- Wipes the top of a linear axis ahead of its moving carriage, and presses a thin steel cover band back onto the profile.
- Datum: the profile's flat top. The band lies on it, 16 mm wide and 0.15 mm thick, in the middle.
- It sits in the carriage's plastic end cap, which is 33 mm wide and 3 mm thick, with its lower edge 0.35 mm above the datum. The cap's inner face may be recessed up to 2 mm; the carriage's flat end closes that recess from 1.1 mm above the datum up, except in the middle 16.8 mm, where the band's channel is open.
- The holes of the cap's screws begin 5.6 mm above the datum.
- Motion: up to 2 m/s, both ways, among dust and splashes.
- Must add little drag.
- 2400 a year, four in each product.

A rubber lip would wipe harder, but it drags more. Felt soaked in oil follows the small step at the band's edges, and leaves a film on steel and aluminium. It is cut from self-adhesive sheet on a steel-rule die, so the shape stays a plain rectangle: 30 x 4 x 1.5 mm.

The 30 mm length leaves 1.5 mm of cap at each end to shut the recess. At 1.5 mm thick, the felt leaves half of the cap's 3 mm behind it. The 4 mm height stays below the screw holes. In front of the band's open channel only the adhesive keeps the felt from being dragged inward, so the adhesive must stand oil, and the felt is stuck in dry and oiled afterwards.

I set its lower edge 0.15 mm below the profile's top, so the profile presses it back by that much, and by 0.3 mm over the band. Wear of the felt is still to be tested.

CAD program (CadQuery, mm):

```python
"""Slim end wiper. y is up, and the profile's top lies at y = -1.85; z = 0 is the face towards the carriage."""

import cadquery as cq

FELT_T, FELT_H, FELT_IN = 1.5, 4, 1.5  # the oiled felt in each cap wipes band and profile
width = 33

result = cq.Workplane("XY").rect(width - 2 * FELT_IN, FELT_H).extrude(FELT_T)
```
